Needed: 120,000 soft covers a year for the moving jaw posts of a burette clamp, each post 12.5 mm long and tapering from 5.6 mm at its root to 5.2 mm. The cover presses a glass tube of 12 to 18 mm with 7 to 11 N, at 8.3 mm from the root; the support opposite already fixes the tube's depth, so this side must not. It is wiped with water and ethanol, and is replaced by hand.

Since the tube's depth is fixed from the other side, any groove here could only pull the glass off its seat. The outside is therefore a plain, nearly straight round.

It tapers from 10.2 mm at the mouth to 9.4 mm near the tip. That taper is also the draft, so a simple cavity that parts at the mouth will do, which suits 120,000 a year.

The material is EPDM, for its grip on glass and its resistance to ethanol. A tapered 5 mm bore, 12.8 mm deep, stretches about 0.6 mm over the post and holds without glue. Around the contact point the wall is about 2.5 mm thick.

The closed end reaches 17.1 mm from the mouth, so about 4 mm of rubber covers the metal tip where a tube being loaded may knock it.

CAD program (build123d, mm):

```python
"""Plain sleeve."""

from math import radians, tan
from build123d import *

PIN_DRAFT = 1
EDGE = 0.5
POST_L = 12.5
PLAIN_D, PLAIN_L, PLAIN_TIP = 10.2, 16.5, 9.4
SLEEVE_BORE, SLEEVE_CONE = 5, 0.6  # the bore is drawn unstretched


def slope(angle):
    return tan(radians(angle))


def outline(corners, plane=Plane.XY):
    """A face through corners (u, v, radius)."""
    with BuildLine() as line:
        FilletPolyline([c[:2] for c in corners], radius=[c[2] for c in corners], close=True)
    return plane * Face(line.wire())


flank = [(PLAIN_D / 2, 0, EDGE), (PLAIN_TIP / 2, -PLAIN_L, 1)]
length = PLAIN_L

bore, depth = SLEEVE_BORE / 2, POST_L + 0.3
corners = [(bore, 0, 0), *flank, (0, -length - SLEEVE_CONE, 0), (0, -depth, 0), (bore - depth * slope(PIN_DRAFT), -depth, 0.6)]
with BuildPart() as cap:
    revolve(outline(corners, Plane.XZ), Axis.Z)

result = cap.part
```
